One such piece carries the three legs on each side of a walking robot; four are needed a year. Datum: the robot's middle, x outward, y aft, in mm. Each leg has a hip at (402, −172), (473, 0) or (402, 172), and two more 268 from it, 30° to either side of the leg's direction: 30° outward of ahead, straight out, 30° outward of aft. Every hip has a 24.7 pilot and four M8 threads, 62 apart along the leg, 40 across. Its strut pushes it upward with 2.4 kN, and with 7 kN at its peak. On top stand 15 thick nose plates (M8 at x 435, 505; y −552.5, −232.5), solid inboard of x 397 and ending at x 548, and 10 thick walls ending at x 560 (M6 at x 305, 520; y 225, 495). M16 lifting eyes at (425, −360) and (610, 170) pull 1.8 kN, 24° inward. A cabinet and its cover need threads at x 273: M6 at y 5, 165, 315, 460; M4 at y −18, 200. Cables need 56 holes at (592, −205), (600, ±110), (325, ±55).

Nine hips must keep their places to one another, so they all sit on one plate of 12 mm 6061-T6, cut by laser. The 25 mm pilot bores and the screw holes are drilled in a jig.

Every feature goes straight through. The same piece, turned over, therefore serves the other side of the robot.

The middle leg's two outer hips set the thickness. They lie 151 mm outside the line from the front wall's corner to that of the nose plate ahead of it: 2 × 7 kN × 151 mm make 2,110 N·m. Taken by the 445 mm between those corners, 12 mm thick (10,680 mm³), that is 198 MPa. A line 30 mm further out is weaker, as it crosses three cable holes: 2 × 7 kN × 121 mm make 1,694 N·m, and the 310 mm of metal left (7,440 mm³) bear them with 228 MPa, against a yield of 240 MPa. That leaves only 5% to spare.

The rear lifting eye loads the plate less. It stands 71 mm from the nearest corner of a wall: 1.64 kN upward × 71 mm and 0.73 kN inward × 36 mm, at its ring, make 143 N·m. Taken by a strip 80 mm wide and 12 mm thick (1,920 mm³), that is 74 MPa, against a yield of 240 MPa. Between this eye's 17 mm hole and the nearest cable hole 24 mm of metal remain. The plate also gives the cabinet's M6 screws 12 mm of thread, of which they fill 9 mm.

The inner edge is cut back to x 402 where the two nose plates pass, with 3 mm or more to spare on each face.

CAD program (build123d, mm):

```python
"""Deck. Carries the nine hips of one side; turned over, it serves the other."""

import math
from build123d import *

CORNER_HIP, CORNER_YAW, MIDDLE_HIP = (402, 172), 30, 473  # main hips; corner legs point 30 deg off straight ahead
HIP_SIDE = 268
LEG_SPREAD = 30
FRONT_FOOT, MIDDLE_FOOT, REAR_FOOT = (583, -612), (795, 0), (605, 600)
CLEAR = {3: 3.4, 4: 4.5, 5: 5.5, 6: 6.6, 8: 9, 16: 17}
FORK = dict(rise=40, base=15, length=78, holes=(62, 40), pin=12, cup=18, washer=26)  # under the deck; needle cups BK1212
PILOT_D = 25
FOOT_BALL_Z = 42  # height of the foot's ball above the floor; it does not shape the deck
DECK_T = 12
RING_Y = -560
RING_T = 15
RING_SPAN = 320
WING_X = 548
WING_SCREWS = (435, 505)
DECK_OUTSIDE = [(WING_X, RING_Y - 3), (692, -335), (748, -175), (748, 175), (685, 545)]
DECK_NOSE_X, DECK_INNER_X, DECK_NOTCH_X, DECK_CORNER = 345, 255, 402, 20
CABLE_HOLE = 56  # each has a grommet
CABLE_HOLES = {"front": (592, -205), "fore": (600, -110), "aft": (600, 110), "inner fore": (325, -55), "inner aft": (325, 55)}
EYE_PLACES = [(425, -360), (610, 170)]  # lifting eyes DIN 580, to hang it up for building, homing and service
EYE_BOLT_D = 16  # thread, major diameter
BOX_Y = (220, 500)
BULKHEAD_T = 10
BULKHEAD_FEET = (305, 520)
CABINET_SCREWS, COVER_SCREWS, HANGER_X = (5, 165, 315, 460), (-18, 200), 273


def polar(r, angle):
    return r * math.cos(math.radians(angle)), r * math.sin(math.radians(angle))


def corner_near(sketch, *points):
    return [sketch.vertices().sort_by_distance((*p, 0))[0] for p in points]


ANKLE_WAYS = (180 - LEG_SPREAD, 180 + LEG_SPREAD)


def leg_frames():
    """Each leg's main hip in the body frame, x pointing inboard, and where its foot stands."""
    for side, hand in ((-1, "right"), (1, "left")):
        rows = (("front", CORNER_HIP[0], -CORNER_HIP[1], 90 - CORNER_YAW, FRONT_FOOT), ("middle", MIDDLE_HIP, 0, 0, MIDDLE_FOOT), ("rear", *CORNER_HIP, CORNER_YAW - 90, REAR_FOOT))
        for row, x, y, yaw, foot in rows:
            yield f"{hand} {row}", Pos(side * x, y, 0) * Rot(0, 0, yaw if side < 0 else 180 - yaw), Vector(side * foot[0], foot[1], FOOT_BALL_Z)


def hips_of(leg):
    return [leg, *[leg * Pos(*polar(HIP_SIDE, angle)) for angle in ANKLE_WAYS]]


LEGS = list(leg_frames())
FORK_HOLES = [(i * FORK["holes"][0] / 2, j * FORK["holes"][1] / 2) for i in (-1, 1) for j in (-1, 1)]
RING_MIDDLES = (RING_Y + RING_T / 2, RING_Y + RING_SPAN + RING_T / 2)
BULKHEAD_MIDDLES = (BOX_Y[0] + BULKHEAD_T / 2, BOX_Y[1] - BULKHEAD_T / 2)
DECK_HIPS = [hip for _, leg, _ in LEGS[3:] for hip in hips_of(leg)]
DECK_HOLES = {  # by diameter
    PILOT_D: [tuple(hip.position)[:2] for hip in DECK_HIPS],
    CLEAR[8]: [*[tuple((hip * Pos(x, y)).position)[:2] for hip in DECK_HIPS for x, y in FORK_HOLES], *[(x, y) for x in WING_SCREWS for y in RING_MIDDLES]],
    CLEAR[6]: [(x, y) for x in BULKHEAD_FEET for y in BULKHEAD_MIDDLES],
    CLEAR[EYE_BOLT_D]: EYE_PLACES,
}
DECK_THREADS = {6: [(HANGER_X, y) for y in CABINET_SCREWS], 4: [(HANGER_X, y) for y in COVER_SCREWS]}

notch = RING_T / 2 + 3
inside = [(DECK_INNER_X, DECK_OUTSIDE[-1][1]), (DECK_INNER_X, RING_MIDDLES[1] + notch), (DECK_NOTCH_X, RING_MIDDLES[1] + notch), (DECK_NOTCH_X, RING_MIDDLES[1] - notch),
          (DECK_NOSE_X, RING_MIDDLES[1] - notch), (DECK_NOSE_X, RING_MIDDLES[0] + notch), (DECK_NOTCH_X, RING_MIDDLES[0] + notch), (DECK_NOTCH_X, RING_MIDDLES[0] - notch)]
with BuildPart() as deck:
    with BuildSketch() as plan:
        Polygon(*DECK_OUTSIDE, *inside, align=None)
        fillet(corner_near(plan, *DECK_OUTSIDE), DECK_CORNER)
        fillet(corner_near(plan, *inside), 6)
        with Locations(*CABLE_HOLES.values()):
            Circle(CABLE_HOLE / 2, mode=Mode.SUBTRACT)
        for d, centres in (*DECK_HOLES.items(), *DECK_THREADS.items()):
            with Locations(*centres):
                Circle(d / 2, mode=Mode.SUBTRACT)
    extrude(amount=DECK_T)

result = deck.part
```
